- Fills the wedge between the last plate of a battery pack and the jar wall, so that the pack sits tight. Heights count from the plate's foot.
- Plate: upright flat face, 180 mm wide. Two feet, each 20 mm wide, hold its lower edge 10 mm up. Its top bar ends 250 mm up.
- Plate and spacer stand on ribs across the jar's floor, with acid between the ribs.
- On the other side a perforated sheet, 191 x 262 mm, lies on the jar wall, which leans away by 0.5°.
- Gap between plate and sheet: 1.4 mm at the foot, widening with the lean.
- A guard lies across the top, 262 mm up.
- The pack is pushed down into the jar with the spacer in place.
- Sulphuric acid all round. Acid and gas must be able to rise along the plate.
- 40,000 a year.

A solid wedge would fill the gap but trap gas against the plate, so this is an open grid. PP withstands the acid, and moulding gives the taper for nothing.

Nine upright bars, 3 mm wide at 23.5 mm pitch, span the full 191 mm of the sheet. They thicken from 1.4 mm at the foot to 3.7 mm at the top, following the wall's 0.5°, so the seven that face the plate bear over its whole height. The back is flat, for the plate and for the mould's parting face.

Four cross ties hold the bars in place. They stay 1.4 mm thick, so above the foot they leave part of the gap open. The lowest fills the gap, but ends 3 mm up: acid comes in over it, through the 7 mm left under the plate's lower edge. The top bar has the full thickness, but lies 8.5 mm above the plate's top bar, where gas can turn inward over the plate.

A height of 261.5 mm leaves 0.5 mm under the guard.

The model, in build123d:

```python
"""Packing spacer, lying on its back: y runs up from the plate's foot, z from the plate to the jar wall."""

from functools import cache
from math import radians, tan
from build123d import *

CASE_DRAFT = 0.5
DRAFT = 1
JAR_H = 334
SPACER_H, SPACER_T, SPACER_BAR_W, SPACER_PITCH, SPACER_BARS, TIE_PITCH, TIES = 261.5, 1.4, 3, 23.5, 9, 65, 4
STANDING = (Align.CENTER, Align.CENTER, Align.MIN)


def lean(height, draft=CASE_DRAFT):
    """What a drafted wall gives way over its height."""
    return abs(height) * tan(radians(draft))


@cache
def make_packing_spacer():
    # Its bars thicken with the jar's draft: they wedge the pack tight, press the end sheet on the wall, and let acid and gas rise
    width = (SPACER_BARS - 1) * SPACER_PITCH
    with BuildPart() as spacer:
        with BuildSketch():
            with Locations((0, SPACER_H / 2)), GridLocations(SPACER_PITCH, 0, SPACER_BARS, 1):
                Rectangle(SPACER_BAR_W, SPACER_H)
            with Locations((0, SPACER_H - SPACER_BAR_W / 2)):
                Rectangle(width, SPACER_BAR_W)
        extrude(amount=SPACER_T + lean(JAR_H), taper=DRAFT)
        split(bisect_by=Plane.XY.offset(SPACER_T).rotated((CASE_DRAFT, 0, 0)), keep=Keep.BOTTOM)
        with Locations([(0, SPACER_BAR_W / 2 + i * TIE_PITCH) for i in range(TIES)]):
            Box(width, SPACER_BAR_W, SPACER_T, align=STANDING)
    return spacer.part


result = make_packing_spacer()
```
